The circuit board in each joint drive loses its heat to the aluminium cover behind it. Please design what fills the gap between them.

Measured from the drive's axis, the board and the cover's floor lie parallel and 2.0 mm apart once the screws are tight. Four round lands, 7 mm across, stand in the gap on a 49 mm circle and carry the board on M2 screws. Wires are soldered through openings in the cover, up to 6 mm across and centred 24 to 25 mm from the axis. The wires' ends are 2 mm across, and the solder joints round them, about 3 mm across in the middle of those openings, must stay clear.

The board carries up to 58 V and the cover is bare metal inside, so the filler must insulate. It must not bend the board, and has to follow small errors in the gap. The cover may come off for repair. Yearly need: 2,100.

Grease would run toward the solder openings, and a hard spacer would not follow the gap. A soft, heat-conducting silicone sheet insulates, fills unevenness and stays in place. It is cut to a plain ring with a die, which suits 2,100 a year.

The sheet is 2.5 mm thick, so the 2.0 mm gap squeezes it by a fifth. Lands and openings both leave a free circle of 42 mm, and the ring is 41.5 across.

Silicone hardly changes its volume. A full disc squeezed by a fifth would spread to about 46 mm and reach the joints. The 22 mm bore lets the material spread inward too. If half goes each way, the outer edge moves about 0.9 mm: it shows at the openings' rims, but stays about 0.8 mm from the joints.

The ring still covers 970 mm². At a common 3 W/(m K), the squeezed pad resists with 0.002 / (3 x 0.00097) = 0.7 K/W.

CAD program (build123d, mm):

```python
"""Thermal pad. Lies between the cover's four lands, inside the circle of the solder joints."""

import math
from build123d import *

PAD = 22, 41.5, 2.5  # the pad between board and cover: bore, outside, free thickness; it is squeezed by a fifth


def chamfered(points):
    """The corners (r, z) of a half section; (r, z, c) is a corner chamfered by c."""
    out = []
    for before, p, after in zip([points[-1], *points], points, [*points[1:], points[0]]):
        for other in (before, after) if len(p) > 2 else (None,):
            step = p[2] / math.dist(p[:2], other[:2]) if other else 0
            out.append(tuple(a + step * (b - a) for a, b in zip(p[:2], other or p)))
    return out


def half_section(points):
    return Face(Wire.make_polygon([(r, 0, z) for r, z in chamfered(points)]))


def make_ring(bore, outside, width):
    """A plain ring round the z axis, standing on z = 0."""
    with BuildPart() as ring:
        revolve(half_section([(bore / 2, 0), (outside / 2, 0), (outside / 2, width), (bore / 2, width)]), Axis.Z)
    return ring.part


result = make_ring(*PAD)
```
